In an injection mould's fixed half, this block forms a lamp housing 275x370 mm and 60 deep, under 35 MPa melt, 4,700 kN clamping and 10 bar water; one is made a year. From the parting face's centre (X across, Y up) it holds 66 mm guide bushes with 71x8 collars at (±213, ±283), the upper right at X 211, a central 20 mm sprue bush ending 44 deep, and behind it a plate on M16 screws at X ±180, Y 0 and ±190, and 16 mm dowels at (-180, 100) and (180, -145). The core half's slides, 36 deep and locked at 25°, end at Y ±275 (176 wide, at X 24) and X 218 (92 wide, at Y ±79); its corner blocks, 12 deep with 15° sides, start at (±155, ±228), and G1/4 nipples, R3/8 baffles, clamps reaching 28 past its back, an M24 eye, two M20 hoist rings in each end and an M12 safety strap on the left side fit in.

The slides set the outline. At 510 x 650, 50 mm of steel stands behind the end heels and 37 behind the side ones.

Thickness is 96. Under the deepest floor that gives 15 of steel, a 10 mm water channel and 11 behind it. Eight channels run up from a bay in the lower end, which shelters the nipples. Wells from the back take the baffles up behind the walls.

I use pre-hardened P20, so the block can be finished by milling without a later quench to distort it. It is roughed and stress-relieved before finishing, because so much steel comes out of one face. Cavity walls lean 15° for release. The slide pockets' feet are blended R3, which a 6 mm ball cutter reaches.

Guide bores and cavity are cut in one set-up, so the pillars line up with the form. The clamp slots are 33 high, 5 more than the clamps need. The cavity's rim stays sharp, as it shuts off the melt.

CAD program (build123d, mm):

```python
"""Cavity block."""

from math import radians, tan
from build123d import *

WIDTH, LENGTH, THICK = 510, 650, 96
EDGE_BREAK, DATUM_CHAMFER = 1.5, 15
DEBURR = 0.5  # on the other edges that a hand meets; the rims of the cavity, the slides' noses and the vents stay sharp
RECESS_X, RECESS_Y, RECESS_R, RECESS_DEPTH, RECESS_DRAFT = 155, 228, 36, 12, 15
SEAT_SIZE, SEAT_R, SEAT_DEPTH, SEAT_DRAFT, SEAT_X, SEAT_Y = 23, 4.5, 8, 5, (-42, 60), 300
BLEND = 3  # foot of the walls in recesses, seats and slide pockets
SLOT_FROM, SLOT_TO, SLOT_HIGH = 21, 243, 33  # clamp slots in the back edges
SLOT_X, SLOT_R = 205, 9
VENT_Y, VENT_LONG, VENT_WIDE, VENT_DEPTH = (-150, -75, 0, 75, 150), 150, 20, 0.03
VENT_LAND, VENT_RELIEF, VENT_R = 2, 0.5, 3
CAVITY_DEPTH, CAVITY_DRAFT, CAVITY_BLEND = 55, 15, 14
BOW, BOW_CORNER = [(-118, -187), (-138, 0), (-118, 187)], 28  # the long curved wall, whole
RIM = [(-55, 185, 60), (-5, 163, 40), (45, 166, 80), (137, 155, 32), (137, 78, 90), (110, 0, 30)]
RIBS = [(-165, 50, 8), (-108, 11, 36), (-20, 11, 28), (-20, 138, 36), (-58, 200, 8),  # round the trough
        (60, 200, 8), (2, 132, 36), (2, 11, 26), (92, 11, 36), (160, 44, 8)]  # round the bowl
RIB_DEPTH, RIB_ROUND, RIB_BLEND = 38, 5, 10
PANS = [[(-100, 48, 22), (-39, 48, 22), (-39, 139, 22), (-94, 139, 22)],  # in the trough's floor
        [(19, 48, 14), (76, 48, 14), (96, 92, 24), (90, 134, 16), (19, 134, 14)]]  # in the bowl's floor
PAN_DEPTH, PAN_DRAFT, STEP_BLEND, STEP_ROUND = 60, 45, 6, 3
SADDLE, SADDLE_DEPTH = [(-32, 32, 16), (58, 32, 16)], 44  # where the ribs cross
GROOVE_X, GROOVE_Y, GROOVE_R, GROOVE_LONG, GROOVE_DEPTH = -9, (52, 79, 119), 7, 50, 43  # across the long rib
END_SLIDE, END_SLIDE_X = (176, 135, 213, 275), 24
SIDE_SLIDE, SIDE_SLIDE_Y = (92, 90, 165, 218), 79
SLIDE_DEPTH, SLIDE_STEP, SLIDE_DRAFT, HEEL_ANGLE, SLIDE_R = 36, 1.5, 2, 25, 6
GUIDE_X, GUIDE_Y = 213, 283
GUIDE_OFFSET = 2  # at the datum corner, so that the halves close one way only
GUIDES = [(GUIDE_X - GUIDE_OFFSET, GUIDE_Y), (-GUIDE_X, GUIDE_Y), (-GUIDE_X, -GUIDE_Y), (GUIDE_X, -GUIDE_Y)]
BUSH_SEAT = 66
COLLAR_HIGH = 8
COLLAR_SEAT = 72
END_PLAY = 0.1  # behind the collars, so that the plate always seats
CHAMFER = 1
EYE_THREAD = 24
EYE_Z = -70
EYE_CORE = 21
EYE_TAPPED = 48
EYE_DRILLED = 57
HOIST, HOIST_X, HOIST_Z, HOIST_CORE, HOIST_TAPPED, HOIST_DRILLED = 20, 125, -32, 17.5, 32, 40
STRAP_Z = -25
M12, M12_CORE, M12_TAPPED, M12_DRILLED = 12, 10.2, 22, 28  # for the safety strap
SCREWS = [(x, y) for x in (-180, 180) for y in (-190, 0, 190)]
SCREW = 16
SCREW_CORE, SCREW_TAPPED, SCREW_DRILLED = 14, 32, 38
DOWELS = [(-180, 100), (180, -145)]  # unequal, so that the plate fits one way only; they go in and come out through it
DOWEL = 16
DOWEL_HOLE = 26
SPRUE_SEAT = 20
WATER_D, WATER_Z, RIB_WATER_Z = 10, -80, -72
CHANNEL_X = (-154, -110, -65, -20, 25, 68, 110, 152)
CHANNELS = [(x, RIB_WATER_Z if x == CHANNEL_X[3] else WATER_Z) for x in CHANNEL_X]
LINK_Y, LINK_Z = 225, (WATER_Z + RIB_WATER_Z) / 2  # one drilling joins their tops, and stop plugs part it
BAY_X, BAY_Y, BAY_HIGH = 174, -295, 38  # shelters the G1/4 ports in the lower end, clear of the clamps; all circuits drain there
CHANNEL_LONG = LINK_Y - BAY_Y + WATER_D / 2
PORT = 13.16
PORT_CORE = 11.8
PORT_TAPPED = 13
PORT_DRILLED = 18
PLUG_CORE = 11.5
WALL_WELLS = [(CHANNEL_X[0], y) for y in (-135, -45, 45, 135)] + [(CHANNEL_X[1], y) for y in (-205, 205)] + [(CHANNEL_X[7], 0)]
RIB_WELLS = [(CHANNEL_X[k], 0) for k in (1, 2, 5, 6)]
WELL_D, WALL_WELL_DEEP, RIB_WELL_DEEP = 15, 66, 32
BAFFLE = 16.66
BAFFLE_TAPPED = 12
DRILL_POINT = 118
UP = (Align.CENTER, Align.CENTER, Align.MIN)
DOWN = (Align.CENTER, Align.CENTER, Align.MAX)
INLETS = ([(x, BAY_Y, z) for x, z in CHANNELS], (0, 1, 0))
LINK_ENDS = [([(side * SLOT_X, LINK_Y, LINK_Z)], (-side, 0, 0)) for side in (-1, 1)]
PORTS = [(INLETS, PORT_CORE)] + [(end, PLUG_CORE) for end in LINK_ENDS]
EYE_HOLE = ([(0, LENGTH / 2, EYE_Z)], (0, -1, 0))
HOIST_HOLES = [([(x, side * LENGTH / 2, HOIST_Z) for x in (-HOIST_X, HOIST_X)], (0, -side, 0)) for side in (1, -1)]
STRAP_HOLE = ([(-WIDTH / 2, 0, STRAP_Z)], (1, 0, 0))
WELLS = [(WALL_WELLS, WALL_WELL_DEEP), (RIB_WELLS, RIB_WELL_DEEP)]


def from_behind(points, z=-THICK):
    return [(x, y, z) for x, y in points], (0, 0, 1)


def mouths(places, way):
    return [Plane(place, z_dir=way).location for place in places]


def box_corners(x0, y0, x1, y1, radius):
    return [(x0, y0, radius), (x1, y0, radius), (x1, y1, radius), (x0, y1, radius)]


def land_end(y):
    """Where a vent's land ends: the long wall is a parabola."""
    _, (middle, _), (end, reach) = BOW
    return middle + (end - middle) * (y / reach) ** 2 - VENT_LAND


QUARTERS = [(sx, sy) for sx in (1, -1) for sy in (1, -1)]
SLOTS = [box_corners(sx * SLOT_X, sy * SLOT_FROM, sx * (WIDTH / 2 + 2 * SLOT_R), sy * SLOT_TO, SLOT_R) for sx, sy in QUARTERS]
BAY = box_corners(-BAY_X, BAY_Y, BAY_X, -LENGTH / 2 - 2 * SLOT_R, SLOT_R)
NOTCHES = [(slot, SLOT_HIGH) for slot in SLOTS] + [(BAY, BAY_HIGH)]
RELIEFS = [[(land_end(low), low, VENT_R), (land_end(high), high, VENT_R), (-WIDTH / 2 - 2 * VENT_R, high, VENT_R), (-WIDTH / 2 - 2 * VENT_R, low, VENT_R)]
           for low, high in ((y - VENT_WIDE / 2, y + VENT_WIDE / 2) for y in VENT_Y)]


def both_halves(corners):
    return corners + [(x, -y, radius) for x, y, radius in corners[::-1] if y]


def outline(corners, curve=None, curve_corner=0):
    """A polygon with round corners; a curve through some points may close it."""
    points = [corner[:2] for corner in corners]
    with BuildSketch() as sketch:
        with BuildLine():
            if curve:
                Spline(*curve)
                Polyline(curve[-1], *points, curve[0])
                corners = corners + [(*curve[0], curve_corner), (*curve[-1], curve_corner)]
            else:
                Polyline(*points, close=True)
        make_face()
        for x, y, radius in corners:
            fillet(sketch.vertices().sort_by_distance((x, y, 0))[0], radius)
    return sketch.sketch


def hollow(shape, top, floor, draft, blend):
    """The room of a pocket with drafted walls and a blended floor; top and floor are depths."""
    with BuildPart() as room:
        extrude(Pos(Z=-top) * shape, amount=floor - top, dir=(0, 0, -1), taper=draft)
        fillet(room.faces().sort_by(Axis.Z)[0].edges(), blend)
    return room.part


def holes(places, way, *steps, point=True, sunk=0):
    """Stepped holes: each step is (diameter, depth), and the last one ends in the drill's point; sunk is the mouth's chamfer."""
    with BuildPart() as hole:
        if sunk:
            Cone(steps[0][0] / 2 + sunk, steps[0][0] / 2, sunk, align=UP)
        for diameter, depth in steps:
            Cylinder(diameter / 2, depth, align=UP)
        if point:
            with Locations((0, 0, depth)):
                Cone(diameter / 2, 0, diameter / 2 / tan(radians(DRILL_POINT / 2)), align=UP)
    return [mouth * hole.part for mouth in mouths(places, way)]


def slide_pocket(width, nose, shoulder, heel):
    """The room for a slide that draws back along +Y: a nose, and a wider body that the sloping heel locks."""
    with BuildPart() as room:
        for near, far, inset, lean in ((shoulder, heel, 0, HEEL_ANGLE), (nose, shoulder + 3 * SLIDE_R, SLIDE_STEP, SLIDE_DRAFT)):
            depth = SLIDE_DEPTH - inset
            side, end = depth * tan(radians(SLIDE_DRAFT)), depth * tan(radians(lean))
            with BuildPart() as step:
                with BuildSketch(Plane((0, (near + far) / 2, 0))):
                    Rectangle(width - 2 * inset, far - near)
                with BuildSketch(Plane((0, (near + side + far - end) / 2, -depth))):
                    Rectangle(width - 2 * inset - 2 * side, far - near - side - end)
                loft(ruled=True)
                fillet(step.edges().group_by(Axis.Z)[1], SLIDE_R)
                fillet(step.faces().sort_by(Axis.Z)[0].edges(), BLEND)
    return room.part


def cavity():
    """The room of the moulding: a bowed pocket that a cross of ribs parts into two troughs and two bowls."""
    pans = [hollow(outline(pan), CAVITY_DEPTH - 1, PAN_DEPTH, PAN_DRAFT, STEP_BLEND) for pan in PANS]
    with BuildPart() as ribs:
        extrude(Pos(Z=-RIB_DEPTH) * outline(both_halves(RIBS)), amount=PAN_DEPTH - RIB_DEPTH, dir=(0, 0, -1), taper=-CAVITY_DRAFT)
        fillet(ribs.faces().sort_by(Axis.Z)[-1].edges(), RIB_ROUND)
    with BuildPart() as room:
        add(hollow(outline(both_halves(RIM), BOW, BOW_CORNER), 0, CAVITY_DEPTH, CAVITY_DRAFT, CAVITY_BLEND))
        add(ribs.part, mode=Mode.SUBTRACT)
        fillet(room.edges(Select.NEW), RIB_BLEND)
        add(pans + [pan.mirror(Plane.XZ) for pan in pans])
        fillet(room.edges(Select.NEW), STEP_ROUND)
        add(hollow(outline(both_halves(SADDLE)), RIB_DEPTH - STEP_BLEND, SADDLE_DEPTH, CAVITY_DRAFT, STEP_BLEND))
        fillet(room.edges(Select.NEW), STEP_ROUND)
        with Locations([(GROOVE_X, side * y, GROOVE_R - GROOVE_DEPTH) for y in GROOVE_Y for side in (1, -1)]):
            Cylinder(GROOVE_R, GROOVE_LONG, rotation=(0, 90, 0))
        fillet(room.edges(Select.NEW), STEP_ROUND)
    return room.part


def forms():
    """The cavity with the four slide pockets that open into it."""
    with BuildPart() as room:
        add(cavity())
        with Locations(Location((END_SLIDE_X, 0)), Location((END_SLIDE_X, 0), 180)):
            add(slide_pocket(*END_SLIDE))
        with Locations([Location((0, side * SIDE_SLIDE_Y), -90) for side in (1, -1)]):
            add(slide_pocket(*SIDE_SLIDE))
    return room.part


def recesses():
    """The rooms of the tapered corner recesses, which run out past both edges."""
    far_x, far_y = WIDTH / 2 + RECESS_R + BLEND, LENGTH / 2 + RECESS_R + BLEND
    return [hollow(outline(box_corners(sx * RECESS_X, sy * RECESS_Y, sx * far_x, sy * far_y, RECESS_R)), 0, RECESS_DEPTH, RECESS_DRAFT, BLEND)
            for sx, sy in QUARTERS]


def seats():
    """The rooms of the small seats, two beyond each end slide."""
    half = SEAT_SIZE / 2
    seat = hollow(outline(box_corners(-half, -half, half, half, SEAT_R)), 0, SEAT_DEPTH, SEAT_DRAFT, BLEND)
    return [Pos(x, side * SEAT_Y) * seat for x in SEAT_X for side in (1, -1)]


def clear_of_melt(edge):
    """An edge within the parting face that lies behind the slides' shoulders, so that it shuts nothing off."""
    x, y, _ = edge.center()
    within = abs(x) < WIDTH / 2 - 2 * EDGE_BREAK and abs(y) < LENGTH / 2 - 2 * EDGE_BREAK
    return within and (x > SIDE_SLIDE[2] or abs(y) > END_SLIDE[2])


with BuildPart() as block:
    Box(WIDTH, LENGTH, THICK, align=DOWN)
    uprights = block.edges().filter_by(Axis.Z).sort_by_distance((WIDTH, LENGTH, 0))
    chamfer(uprights[0], DATUM_CHAMFER)
    chamfer(uprights[1:], EDGE_BREAK)
    # Tapered corner recesses, and the broken edges round the parting face and the back
    add(recesses(), mode=Mode.SUBTRACT)
    sides = block.faces().filter_by(lambda face: face.bounding_box().size.Z > THICK / 2)
    chamfer(sides.edges().filter_by_position(Axis.Z, -RECESS_DEPTH - 1, 1), EDGE_BREAK)
    chamfer(block.faces().sort_by(Axis.Z)[0].edges(), EDGE_BREAK)
    # Cavity, slide pockets, seats and vents
    add([forms(), *seats()], mode=Mode.SUBTRACT)
    chamfer(block.faces().sort_by(Axis.Z)[-1].edges().filter_by(clear_of_melt), DEBURR)
    with Locations([((VENT_LONG - WIDTH) / 2, y) for y in VENT_Y]):
        Box(VENT_LONG, VENT_WIDE, VENT_DEPTH, align=DOWN, mode=Mode.SUBTRACT)
    for relief in RELIEFS:
        extrude(outline(relief), amount=VENT_RELIEF, dir=(0, 0, -1), mode=Mode.SUBTRACT)
    # Clamp slots, and the bay for the water ports, with their edges broken
    for notch, high in NOTCHES:
        extrude(Pos(Z=high - THICK) * outline(notch), amount=THICK, dir=(0, 0, -1), mode=Mode.SUBTRACT)
        chamfer(block.edges(Select.NEW), DEBURR)
    # Seats of the bushes, and fastening holes
    add(holes(*from_behind(GUIDES), (COLLAR_SEAT, COLLAR_HIGH + END_PLAY), (BUSH_SEAT, THICK), point=False), mode=Mode.SUBTRACT)
    chamfer(block.edges(Select.NEW).group_by(Axis.Z)[-1], DEBURR)
    with Locations(mouths(*from_behind([(0, 0)]))):
        Cylinder(SPRUE_SEAT / 2, THICK, align=UP, mode=Mode.SUBTRACT)
        Cone(SPRUE_SEAT / 2 + CHAMFER, SPRUE_SEAT / 2, CHAMFER, align=UP, mode=Mode.SUBTRACT)
    add(holes(*from_behind(DOWELS), (DOWEL, DOWEL_HOLE), point=False), mode=Mode.SUBTRACT)
    add(holes(*from_behind(SCREWS), (SCREW, SCREW_TAPPED), (SCREW_CORE, SCREW_DRILLED)), mode=Mode.SUBTRACT)
    # Threads for lifting and strapping
    add(holes(*EYE_HOLE, (EYE_THREAD, EYE_TAPPED), (EYE_CORE, EYE_DRILLED), sunk=DEBURR), mode=Mode.SUBTRACT)
    for pair in HOIST_HOLES:
        add(holes(*pair, (HOIST, HOIST_TAPPED), (HOIST_CORE, HOIST_DRILLED), sunk=DEBURR), mode=Mode.SUBTRACT)
    add(holes(*STRAP_HOLE, (M12, M12_TAPPED), (M12_CORE, M12_DRILLED), sunk=DEBURR), mode=Mode.SUBTRACT)
    # Water channels, their link, ports and baffle wells
    add(holes(*INLETS, (WATER_D, CHANNEL_LONG)), mode=Mode.SUBTRACT)
    add(holes(*LINK_ENDS[0], (WATER_D, 2 * SLOT_X), point=False), mode=Mode.SUBTRACT)
    for ports, core in PORTS:
        add(holes(*ports, (PORT, PORT_TAPPED), (core, PORT_DRILLED)), mode=Mode.SUBTRACT)
    for wells, depth in WELLS:
        add(holes(*from_behind(wells), (BAFFLE, BAFFLE_TAPPED), (WELL_D, depth)), mode=Mode.SUBTRACT)

result = block.part
```
